A light cover strip is held by two M5 screws, each driven into a bought clinch standoff of hardened stainless, 8 mm long, which needs a 7.1 mm hole. The standoff must stand on the floor of a stainless channel only 0.5 mm thick and 43 mm wide inside. This part ties the two together. Taking the standoff's axis as datum, a keyhole in the floor begins 27 mm away along the channel and must stay open. The load is a screw tightened by hand, and the strip's 0.1 kg. The joint also earths the strip. Each fixture has two, so 40,000 are made a year.

A 0.5 mm floor is too thin to clinch a standoff into, so the standoff gets a plate of its own: 1.5 mm thick, in soft 304 stainless that the hardened post can press into. The plate is spot welded to the floor, which also carries the earth bond.

It measures 30 x 16 mm with the 7.1 mm hole in the middle. That leaves 11.4 mm of flat sheet on either side of the hole for the welding electrodes, and the plate ends 12 mm short of the keyhole. The corners have a 2 mm radius. With no bends, a compound die pierces and blanks it in one stroke, which keeps the hole central.

CAD program (CadQuery, mm):

```python
"""Screw plate."""

import cadquery as cq

PLATE_T, PLATE_L, PLATE_W = 1.5, 30, 16  # screw plates
POST_D = 7.1

plate = (
    cq.Workplane("XY")
    .box(PLATE_L, PLATE_W, PLATE_T, centered=(True, True, False))
    .edges("|Z")
    .fillet(2)
    .faces(">Z")
    .workplane(origin=(0, 0, PLATE_T))
    .hole(POST_D)
)

result = plate
```
